Six 2.1 kg batteries stand in two rows of three in a mobile robot and must stay put when it jolts, with up to 1 g upward. From the centre of the bay, each row reaches from 46 to 140 mm sideways and 98.5 mm fore and aft; its batteries stand 1 mm apart, between a 6 mm high ledge on the floor 99 mm aft and a wall 99.5 mm forward; two posts, tapped M5, stand at ±32 mm on the cross line, their tops 7 mm above the batteries, where a 10 mm thick, 20 mm wide foam strip is to press on each row 93 mm out. The fuses stick out 18 mm into the aisle between the rows, each 12 mm wide, centred at -88, -22 and 44 mm along the right row and at -44, 22 and 88 mm along the left, and must be reachable from above; the deck is 29 mm over the posts, and one clamp is needed a year.

One flat piece can hold both rows: an H, laser-cut from 6 mm 6061-T6 plate and drilled for two M5 screws. Its two bars are 20 mm wide, like the foam, and 128 mm long. They cover the middle battery and 30.5 mm of each neighbour. That is 2 mm short of the neighbour's middle, so a jolt can tip it, but it then leans on the middle battery with its foot against the ledge or the wall. The row has 3.5 mm of play in all and is 151 mm high, so the outer edge of a 65 mm wide battery rises by about 1.5 mm at most, and all six are held. Screwed down on the posts, the clamp squeezes the foam from 10 to 7 mm, which takes up differences in battery height.

The waist between the bars is 30 mm wide. The nearest fuses begin 16 mm from the cross line, so they lie open with 1 mm to spare. The row's play lets a middle battery slide up to 2 mm toward the waist, which then covers 1 mm of its fuse; the other 11 mm stay open, so it can still be reached from above.

At 1 g a row lifts with 62 N, 61 mm outside its post. That is 3.8 N m on a section of 24.5 x 6 mm beside the screw hole, or 26 MPa. The squeezed foam pushes all the time, and a firm one pushes harder: at 0.1 MPa over 20 x 128 mm it gives 256 N a row, 15.6 N m and 106 MPa. The lift does not add to this, as it first takes load off the floor. The plate yields at 240 MPa, so it bears either. Corners are rounded, since hands and wires pass here.

The model, in build123d:

```python
"""Battery clamp."""

from functools import cache
from build123d import *

Z = Vector(0, 0, 1)
BOTH = (-1, 1)
CLEAR = {2: 2.4, 2.5: 2.9, 3: 3.4, 4: 4.5, 5: 5.5, 6: 6.6}
WALL = 6
BATTERY = (65, 151, 94)  # six stand on end under the front deck, their poles toward an aisle between them
BATTERY_X = 46
BATTERY_Y = 132.5
BATTERY_POST_X = 32
BATTERY_CLAMP_W = 30
BATTERY_PAD, BATTERY_PAD_X = (20, 128, 10), BATTERY_X + BATTERY[2] / 2  # the foam is squeezed to 7


def at(point, way):
    """A place at the point, with its z axis along the way."""
    return Location(Plane(Vector(point), z_dir=way))


def drill(points, way, d, depth, pointed=False):
    with Locations(*[at(p, way) for p in points]):
        Cylinder(d / 2, depth, align=(Align.CENTER, Align.CENTER, Align.MIN), mode=Mode.SUBTRACT)
        if pointed:
            with Locations((0, 0, depth)):
                Cone(d / 2, 0, 0.3 * d, align=(Align.CENTER, Align.CENTER, Align.MIN), mode=Mode.SUBTRACT)


def outline(points, plane=Plane.XY):
    """A sketch through corners (u, v), or (u, v, radius) where they are rounded."""
    with BuildSketch(plane, mode=Mode.PRIVATE) as sketch:
        with BuildLine():
            Polyline(*[p[:2] for p in points], close=True)
        make_face()
        for u, v, r in (p for p in points if len(p) > 2):
            fillet(sketch.vertices().sort_by_distance((u, v, 0))[0], r)
    return sketch.sketch


def slab(points, plane, start, thickness, mode=Mode.ADD):
    extrude(outline(points, plane.offset(start)), amount=thickness, dir=plane.z_dir, mode=mode)


def mirrored(half):
    return half + [(-p[0], *p[1:]) for p in reversed(half)]


def span(middle, size):
    return middle - size / 2, middle + size / 2


BATTERY_POSTS = [(s * BATTERY_POST_X, BATTERY_Y) for s in BOTH]


@cache
def make_battery_clamp():
    """A bar over each row of three; the fuses lie open beside its waist. The centre of the bay is at x = 0, y = 132.5, and the posts' tops are at z = 0."""
    (inner, outer), (rear, front), waist = span(BATTERY_PAD_X, BATTERY_PAD[0]), span(BATTERY_Y, BATTERY_PAD[1]), span(BATTERY_Y, BATTERY_CLAMP_W)
    with BuildPart() as part:
        slab(mirrored([(inner, waist[0], 6), (inner, rear, 2), (outer, rear, 2), (outer, front, 2), (inner, front, 2), (inner, waist[1], 6)]), Plane.XY, 0, WALL)
        drill([(x, y, 0) for x, y in BATTERY_POSTS], Z, CLEAR[5], WALL)
    return part.part


result = make_battery_clamp()
```
